Needed: the driven half of a camera gimbal's split yoke, 10,000 a year. The tilt servo sits in the head and turns itself against this part with up to 0.15 N m. All positions are from the tilt axis at the seam, in mm.

- Servo shaft: 20-tooth spline, 4.8 across, 14 to 17 out, with a 2 × 6 centre screw. Its 11.6 gear tower turns with the head and ends 13.8 out.
- Head: ball of radius 20.6, banded to 21.5 near the seam, flat at 13.
- Pan axis 13.7 rearward: fixed collar 14.2 across, its lip 17.1 across between 28.6 and 30 down. Above it a hub rim, 14.58 across and 26.7 to 28.3 down, must be clamped; a notch in its side, 2 wide at 5.9 from the pan axis and opening by 10 degrees a side, takes a key.
- Opposite half: cored bosses for 1.7 × 8 screws at 8.4 rearward, 23.4 down (against a 2 mm hub blade on the seam) and 20.2 rearward, 16.5 down (with a 3.3 × 0.7 spigot).
- A wire bundle, 3.7 high and 1.8 thick, leaves the neck's rear 22.4 down. It is laid before this half goes on.

The servo's shaft ends in this cheek, so the spline socket is moulded straight into it, in a 7.4 mm boss that starts 14 mm out and clears the gear tower by 0.2 mm. A 1.1 mm floor takes the centre screw, whose head sinks into a 4.2 mm counterbore from outside.

The wires lie in place before this half closes, so their exit is a notch on the seam, 2.1 mm deep, that simply shuts over them. It flares outward so that they bend round no sharp edge.

Both joining screws enter here through counterbores. The front boss stops 0.96 mm short of the seam to pinch the hub's blade; the rear one takes the spigot with 0.1 mm a side.

The neck has a groove round the collar's lip, and a ledge of 14.5 bore that squeezes the hub by 0.04 mm a side. ABS, injection moulded, with 1.5 mm walls; pins in the cavity form the counterbores.

The part in build123d (millimetres):

```python
"""Right yoke. The driven cheek, with the socket for the tilt servo's spline, the screws and the wires' exit.

The origin is on the tilt axis at the seam, x to the rear, y up. The half is drawn out from the seam toward +z and mirrored at the end, so that it reaches toward -z."""

from math import atan2, cos, radians, sin, sqrt, tan
from build123d import *

LEAN = 13.7  # tilt axis, ahead of the pan axis
TILT_Z = 56.7  # tilt axis, above the gimbal's mounting face, from which the heights of the neck, collar, hub and wires' exit count
WALL = 1.5
DRAFT = 1.5
RIB, RIB_DRAFT = 1.0, 0.6
SHUT_OFF = 5  # degrees from the pull, where a mould shuts steel on steel
RUN_GAP = 0.5  # between head and yoke
CRUSH, LEAD_IN = 0.04, 0.6  # what the hub's blade gives a side as the halves are screwed shut, and what the wires' notch gains a side at the seam
CLEAR_D = 2.0
SINK_D = 3.6
SCREW_FLOOR = 1.8
SINK_BOSS_D = 5.4
SERVO_H = 20
SPLINE_D, SPLINE_ROOT, SPLINE_TEETH, SPLINE_L = 4.8, 4.3, 20, 3  # micro servo spline, 20 teeth
SHAFT_TOP = 27
SHAFT_CLEAR_D, SHAFT_SINK_D, SOCKET_FLOOR = 2.3, 4.2, 1.1
NECK_D, NECK_Z = 20.5, 25.2
CHEEK_R, ARM_ANGLE, YOKE_EDGE = 13.3, 49, 1.2
BULB_R, BULB_ARC, BULB_TIP, BULB_ANGLE = 20.3, 42, 7, 55
FRONT_SCREW, REAR_SCREW = (8.4, -23.4), (20.2, -16.5)
SPIGOT_D = 3.3
SPIGOT_H = 0.7
EXIT_Z, EXIT_H, EXIT_DEPTH = 34.3, 4.2, 2.1  # notch on the seam behind the neck
JOURNAL_PLAY = 0.3
COLLAR_D = 14.2
COLLAR_LIP_T = 1.4
LEDGE_R, LEDGE_T, UPPER_LEDGE_T, COLLAR_FLOAT = (COLLAR_D + JOURNAL_PLAY) / 2, 1.4, 1.75, 0.1
COLLAR_LIP_Z = NECK_Z + LEDGE_T + COLLAR_FLOAT
COLLAR_TOP = COLLAR_LIP_Z + COLLAR_LIP_T
HUB_SEAT_TOP = COLLAR_TOP + COLLAR_FLOAT + UPPER_LEDGE_T + 0.05
HUB_Z = COLLAR_TOP + 0.3
HUB_BOSS_D = 7.4
HUB_KEY_W, HUB_KEY_R, HUB_KEY_TAPER = 2, 5.9, 10
BLADE_T = 2
BLADE_SEAT = BLADE_T / 2 - CRUSH  # the front bosses, from the seam
YOKE_SCREWS = [(FRONT_SCREW, SCREW_FLOOR + BLADE_SEAT), (REAR_SCREW, SCREW_FLOOR)]  # with their heads' distance from the seam
HEAD_R, HEAD_HALF, HEAD_EDGE = 20.6, 13, 2
BAND_UP = 0.9
BAND_HALF = 5.8
TILT_SERVO_Y = -SERVO_H / 2
TILT_SHAFT_END = TILT_SERVO_Y + SHAFT_TOP
WIRE_D = 0.9
UP = (Align.CENTER, Align.CENTER, Align.MIN)


def screw_bosses(places, diameter, toward):
    """Bosses that stand on the seam, each tied to the wall by a web that points that way."""
    with BuildPart() as bosses:
        with BuildSketch():
            with Locations(*places):
                Circle(diameter / 2)
        extrude(amount=BULB_R, taper=-RIB_DRAFT)
        with BuildSketch():
            for place, angle in zip(places, toward):
                with Locations(Location(place, angle)):
                    Rectangle(4.5, 1.4 * RIB, align=(Align.MIN, Align.CENTER))
        extrude(amount=BULB_R, taper=-RIB_DRAFT)
    return bosses.part


def sunk_holes(places, floor=SCREW_FLOOR, clear=CLEAR_D, sink=SINK_D):
    """Clearance holes, counterbored from the outside of a shell."""
    with BuildPart() as holes:
        with BuildSketch():
            with Locations(*places):
                Circle(clear / 2)
        extrude(amount=floor)
        with BuildSketch(Plane.XY.offset(floor)):
            with Locations(*places):
                Circle(sink / 2)
        extrude(amount=BULB_R, taper=-RIB_DRAFT)
    return holes.part


def spline_outline(play=0.0):
    steps = 4 * SPLINE_TEETH
    radii = [(SPLINE_D if k % 4 < 2 else SPLINE_ROOT) / 2 + play for k in range(steps)]
    turns = [radians(360 / SPLINE_TEETH * (k // 4 + (-0.1, 0.1, 0.4, 0.6)[k % 4])) for k in range(steps)]
    with BuildSketch() as spline:
        Polygon(*[(r * cos(t), r * sin(t)) for r, t in zip(radii, turns)], align=None)
    return spline.sketch


def spline_socket(mouth):
    """The room for a servo's spline, with a lead-in."""
    with BuildPart() as socket:
        with BuildSketch(Plane.XY.offset(mouth)):
            add(spline_outline(0.01))
        extrude(amount=SPLINE_L)
        with Locations((0, 0, mouth)):
            Cone(SPLINE_D / 2 + 0.1, SPLINE_ROOT / 2 - 0.1, 0.45, align=UP)
    return socket.part


def bulb(inset):
    """Half of the yoke's egg: a ball round the tilt axis that tapers down into the neck."""
    ball, arc, tip = BULB_R - inset, BULB_ARC - inset, BULB_TIP - inset
    end = sqrt((arc - tip) ** 2 - (arc - ball) ** 2)
    turn = atan2(end, arc - ball)
    meet = (arc * sin(turn), ball - arc + arc * cos(turn))
    with BuildPart() as egg:
        with BuildSketch():
            with BuildLine():
                RadiusArc((-ball, 0), (0, ball), ball)
                RadiusArc((0, ball), meet, arc)
                RadiusArc(meet, (end + tip, 0), tip)
                Line((end + tip, 0), (-ball, 0))
            make_face()
        revolve(axis=Axis.X, revolution_arc=180)
    return egg.part.rotate(Axis.Z, -BULB_ANGLE)


def yoke_body(inset):
    """Half of the yoke before the head's room is cut, so much inside the skin."""
    with BuildPart() as arm:
        with BuildSketch(Plane.XY.rotated((0, 0, -ARM_ANGLE))):
            SlotCenterPoint((BULB_ARC / 2, 0), (0, 0), 2 * (CHEEK_R - inset))
        extrude(amount=BULB_R + 1, taper=DRAFT)
        add(bulb(inset), mode=Mode.INTERSECT)
        if not inset:
            sides = [f for f in arm.faces() if f.geom_type in (GeomType.PLANE, GeomType.CONE) and f.center().Z > 1]
            dome = [e for f in arm.faces() if f.geom_type not in (GeomType.PLANE, GeomType.CONE) for e in f.edges()]
            fillet([e for f in sides for e in f.edges() if e in dome], YOKE_EDGE)
    shoulder = Plane(Rot(0, 0, -ARM_ANGLE) * Pos(0, CHEEK_R - inset, 0) * Rot(DRAFT - 90, 0, 0))
    with BuildPart() as neck:
        with BuildSketch(Plane.XZ.offset(TILT_Z - NECK_Z - inset)):
            with Locations((LEAN, 0)):
                Circle(NECK_D / 2 - inset)
        extrude(amount=-TILT_Z)
        split(bisect_by=shoulder, keep=Keep.BOTTOM)
        if not inset:
            fillet(neck.faces().filter_by(GeomType.PLANE).sort_by(Axis.Y)[-1].edges(), YOKE_EDGE)
        split(bisect_by=Plane.XY)
    with BuildPart() as body:
        add(arm.part)
        add(neck.part)
    return body.part


def head_sweep():
    """The room in which the head turns; it runs out straight to the seam, at the lean of a shut-off."""
    ball, band, step, flat = HEAD_R + RUN_GAP, HEAD_R + BAND_UP + RUN_GAP, BAND_HALF, HEAD_HALF + RUN_GAP
    on = lambda r, z: (sqrt(r * r - z * z), z)
    lean = radians(SHUT_OFF)
    foot, tangent = (band / cos(lean) + tan(lean), -1), on(band, band * sin(lean))
    with BuildPart() as sweep:
        with BuildSketch(Plane.XZ.rotated((0, 0, 120))) as section:
            with BuildLine():
                Polyline(on(ball, flat), (0, flat), (0, -1), foot, tangent)
                RadiusArc(tangent, on(band, step), -band)
                Line(on(band, step), on(ball, step + 0.9))
                RadiusArc(on(ball, step + 0.9), on(ball, flat), -ball)
            make_face()
            fillet(section.vertices().group_by(Axis.Y)[-1].sort_by(Axis.X)[-1], HEAD_EDGE + RUN_GAP)
        revolve(axis=Axis.Z)
    return sweep.part


def hub_key(grow=0.0):
    """A wedge for the notch in the hub's rim; it points at the pan axis from its sketch's +y, which is out from the seam."""
    with BuildSketch() as key:
        with Locations((0, HUB_KEY_R - grow)):
            half = [(HUB_KEY_W / 2 + (rise - grow) * tan(radians(HUB_KEY_TAPER)), rise) for rise in (0, 2)]
            Polygon(*half, *[(-x, y) for x, y in reversed(half)], align=None)
    return key.sketch


def hub_seat():
    """The neck's mouth and the groove for the collar's lip, turned about the pan axis; the upper ledge grips the hub."""
    wall, low, high = NECK_D / 2 - WALL, COLLAR_LIP_Z - COLLAR_FLOAT, COLLAR_TOP + COLLAR_FLOAT
    steps = [(0, NECK_Z - 1), (NECK_D / 2 + 1, NECK_Z - 1), (NECK_D / 2 + 1, NECK_Z + 0.12), (LEDGE_R, NECK_Z), (LEDGE_R, low - 0.04), (wall, low),
             (wall, high), (LEDGE_R, high + 0.04), (LEDGE_R, high + UPPER_LEDGE_T), (wall, HUB_SEAT_TOP), (0, HUB_SEAT_TOP)]
    with BuildPart() as seat:
        with BuildSketch():
            Polygon(*[(LEAN + r, z - TILT_Z) for r, z in reversed(steps)], align=None)
        revolve(axis=Axis((LEAN, 0, 0), (0, 1, 0)))
        with BuildSketch(Plane((LEAN, HUB_Z - TILT_Z, 0), x_dir=(1, 0, 0), z_dir=(0, -1, 0))):
            add(hub_key())
        extrude(amount=HUB_Z - high - UPPER_LEDGE_T + 0.1, mode=Mode.SUBTRACT)
    return seat.part


def yoke_half(inner):
    """The hollow half yoke with that piece's bosses standing in it."""
    with BuildPart() as room:
        add(yoke_body(WALL))
        split(bisect_by=Plane.ZX.offset(HUB_SEAT_TOP - TILT_Z))
        add(inner, mode=Mode.SUBTRACT)
    with BuildPart() as half:
        add(yoke_body(0))
        add(room.part, mode=Mode.SUBTRACT)
        add(hub_seat(), mode=Mode.SUBTRACT)
        add(head_sweep(), mode=Mode.SUBTRACT)
    return half.part


def yoke_bosses(diameter):
    """The front bosses meet the hub's blade before the seam is shut."""
    with BuildPart() as bosses:
        with Locations((0, 0, BLADE_SEAT)):
            add(screw_bosses([FRONT_SCREW], diameter, [180]))
        add(screw_bosses([REAR_SCREW], diameter, [0]))
    return bosses.part


def wire_exit():
    """The notch by which the head's wires leave the neck; they are laid in from the seam, and it opens out so that they bend round no edge."""
    with BuildPart() as notch:
        for radius, flare in ((LEDGE_R, 0), (NECK_D / 2 - WALL / 2 - 0.2, 0), (NECK_D / 2 + 0.3, 0.8)):
            with BuildSketch(Plane.YZ.offset(LEAN + radius)) as outline:
                with Locations((EXIT_Z - TILT_Z, 0)):
                    Trapezoid(EXIT_H + 2 * (flare + LEAD_IN), EXIT_DEPTH + flare, 75, align=(Align.CENTER, Align.MIN))
                fillet(outline.vertices().group_by(Axis.Y)[-1], WIRE_D / 2)
        loft(ruled=True)
    return notch.part


mouth = TILT_SHAFT_END - SPLINE_L
with BuildPart() as inner:
    with BuildSketch(Plane.XY.offset(mouth)):
        Circle(HUB_BOSS_D / 2)
    extrude(amount=BULB_R - mouth, taper=-RIB_DRAFT)
    add(yoke_bosses(SINK_BOSS_D))
with BuildPart() as yoke:
    add(yoke_half(inner.part))
    add(spline_socket(mouth), mode=Mode.SUBTRACT)
    add(sunk_holes([(0, 0)], TILT_SHAFT_END + SOCKET_FLOOR, SHAFT_CLEAR_D, SHAFT_SINK_D), mode=Mode.SUBTRACT)
    for place, floor in YOKE_SCREWS:
        add(sunk_holes([place], floor), mode=Mode.SUBTRACT)
    with Locations(REAR_SCREW):
        Cylinder(SPIGOT_D / 2 + 0.1, SPIGOT_H, align=UP, mode=Mode.SUBTRACT)
    add(wire_exit(), mode=Mode.SUBTRACT)
    mirror(about=Plane.XY, mode=Mode.REPLACE)

result = yoke.part
```
